On a folding armchair, one leg and the seat frame are held at the right distance by a short link, which carries about 570 N of end-to-end push when someone leans back. Its 6 mm rivets are 172.2 mm apart and each end bears on a 16 mm washer, but the seat-frame face lies 9.0 mm further toward the middle of the chair than the leg face. The seat frame's corner passes close over the link from 50 to 95 mm from the leg hole, so any change of level must stay out of that stretch; the chair is used on beaches, and the yearly need is 100,000.

Only one change of level is needed, and the seat frame's corner decides where. I put the crank right beside the leg, from 12 to 28 mm, so the strip already lies at the seat frame's level when it runs under the corner. The first 10 mm stay flat, which leaves room for the 16 mm washer.

The push runs straight from hole to hole, and the strip stands about 7.5 mm off that line just after the crank. In 18 x 4 mm S355 that makes 88 MPa of bending and 8 of compression, well under 355.

A 3 mm rib from 35 to 156 mm stiffens the long straight and stops short of the bend. The link is stamped in a progressive die, with both 6.2 mm holes pierced together, then zinc plated against salt.

The model, in CadQuery:

```python
"""Sloped link. Front left and rear right: the limb lies further into the chair than the leg."""

from math import atan2, cos, hypot, radians, sin, tan
import cadquery as cq

TUBE_D = 25
LEG_X = 272.5
PIVOT_Z = 177.5
LINK_Z = 450
LIMB_ANGLE = 32
LIMB_TO_LINK = 123
HOLE_D = 6.2
WASHER_D = 16
WASHER_T = 2
LINK_W = 18
LINK_T = 4  # set by the chair's other two links, which stand further off the line of push
LINK_BEND_R = 6
SLOPED_CRANK = (12, 28)  # near the leg, to leave room where the seat frame's bend passes over the link
SLOPED_RIB = (35, 156)
RIB_TOP = 5
RIB_H = 3
TUBE_R = TUBE_D / 2
LIMB_TO_PIVOT = LEG_X / cos(radians(LIMB_ANGLE))
CROSS_Z = PIVOT_Z + LEG_X * tan(radians(LIMB_ANGLE))
SKEW = (TUBE_D + WASHER_T) / 2 / LIMB_TO_PIVOT
LIMB_R = TUBE_R * hypot(1, SKEW) + SKEW * WASHER_D / 2  # from a limb's axis to the face of its washer


def limb_y(length):
    """How far a limb stands behind its leg, at that length from the crossing."""
    return SKEW * length - LIMB_R - WASHER_T / 2


def on_limb(length):
    return cq.Vector(length * cos(radians(LIMB_ANGLE)), 0, CROSS_Z + length * sin(radians(LIMB_ANGLE)))


LIMB_PIN = on_limb(LIMB_TO_LINK)
LEG_PIN = cq.Vector(LEG_X, 0, LINK_Z)
LINK_L = (LEG_PIN - LIMB_PIN).Length
SLOPED_RISE = LIMB_R - limb_y(LIMB_TO_LINK) - TUBE_R


start, end = SLOPED_CRANK
rib = SLOPED_RIB
half = LINK_T / 2
miter = half * tan(atan2(SLOPED_RISE, end - start) / 2)

# The cranked strip, longer than the link at both ends
strip = (
    cq.Workplane("XZ")
    .polyline([
        (-LINK_W, -half),
        (start + miter, -half),
        (end + miter, SLOPED_RISE - half),
        (LINK_L + LINK_W, SLOPED_RISE - half),
        (LINK_L + LINK_W, SLOPED_RISE + half),
        (end - miter, SLOPED_RISE + half),
        (start - miter, half),
        (-LINK_W, half),
    ])
    .close()
    .extrude(LINK_W, both=True)
)
for x, z, radius in (
    (start - miter, half, LINK_BEND_R),
    (start + miter, -half, LINK_BEND_R + LINK_T),
    (end - miter, SLOPED_RISE + half, LINK_BEND_R + LINK_T),
    (end + miter, SLOPED_RISE - half, LINK_BEND_R),
):
    strip = strip.edges(cq.selectors.NearestToPointSelector((x, 0, z))).fillet(radius)

# Round ends and pin holes
outline = (
    cq.Workplane("XY", origin=(LINK_L / 2, 0, 0))
    .slot2D(LINK_L + LINK_W, LINK_W)
    .pushPoints([(-LINK_L / 2, 0), (LINK_L / 2, 0)])
    .circle(HOLE_D / 2)
    .extrude(TUBE_D, both=True)
)
strip = strip.intersect(outline)

# The pressed rib: raised on top, hollow below
pressing = (
    cq.Workplane("XY", origin=(sum(rib) / 2, 0, SLOPED_RISE))
    .slot2D(rib[1] - rib[0], RIB_TOP + 2 * RIB_H)
    .extrude(RIB_H, taper=45)
)
result = (
    strip
    .union(pressing.translate((0, 0, half)))
    .cut(pressing.translate((0, 0, -half)))
)
```
